This sheet makes up the core of a servo motor's rotor: two equal packs end to end, 31.5 mm each. Annual need is 2.52 million.

The core goes warm onto a ground shaft seat of 22.04 mm. A keyway there is 4 mm wide, with its floor 9.7 mm from the axis. The core must pass on 9.55 N m at up to 100 °C.

Each pack carries ten arc magnets, bonded on from the side. Their undersides have a radius of 18.82 mm and span 32.6°. They need even spacing while the adhesive cures.

The stator has twelve slots, so cogging repeats every 6°. To cancel it, the magnets of one pack must stand 3° round from those of the other. The keyway is straight, and we want a single die for both packs.

The magnets turn with the core, so its flux hardly changes. M400-50A at 0.5 mm is good enough and needs fewer strokes than thinner sheet. A compound die cuts bore, tongue and ribs together, so they run true. Varnish on the coil bonds each pack when baked.

The outside is 37.6 mm, which leaves 0.02 mm for adhesive under the magnets. Ten ribs, 1 mm wide and 0.7 high, space them; each magnet has about 0.1 mm of room in all.

One sheet gives both rows because the ribs are not symmetrical about the tongue: the nearest stands 1.5° off it. Turn a pack over and its ribs stand 1.5° off the other way. The rows are then 3° apart on one straight keyway.

The bore is 22.00 mm, 0.04 tight on the seat. The tongue is 3.95 wide and 1.1 high, and clears the keyway's floor by 0.2. Even without the press fit, peak torque loads its flank with only about 16 MPa.

The part in CadQuery (millimetres):

```python
"""Rotor lamination. Its ribs stand half the skew off its tongue, so that a pack which is turned over gives the second row."""

import cadquery as cq

POLES, ROW_SKEW = 10, 3
POLE_PITCH = 360 / POLES
CORE_D = 37.6
CORE_BORE = 22
ROTOR_LAM_T = 0.5
CORE_KEY_W = 3.95
CORE_KEY_H = 1.1
ROTOR_RIB_W, ROTOR_RIB_H = 1, 0.7

lamination = (
    cq.Workplane("XY")
    .circle(CORE_D / 2)
    .circle(CORE_BORE / 2)
    .extrude(ROTOR_LAM_T)
    .polarArray(CORE_D / 2, (POLE_PITCH - ROW_SKEW) / 2, 360, POLES)  # ribs that space the magnets
    .rect(2 * ROTOR_RIB_H, ROTOR_RIB_W)
    .extrude(ROTOR_LAM_T)
    .moveTo(0, CORE_BORE / 2)
    .rect(CORE_KEY_W, 2 * CORE_KEY_H)
    .extrude(ROTOR_LAM_T)
)

result = lamination
```
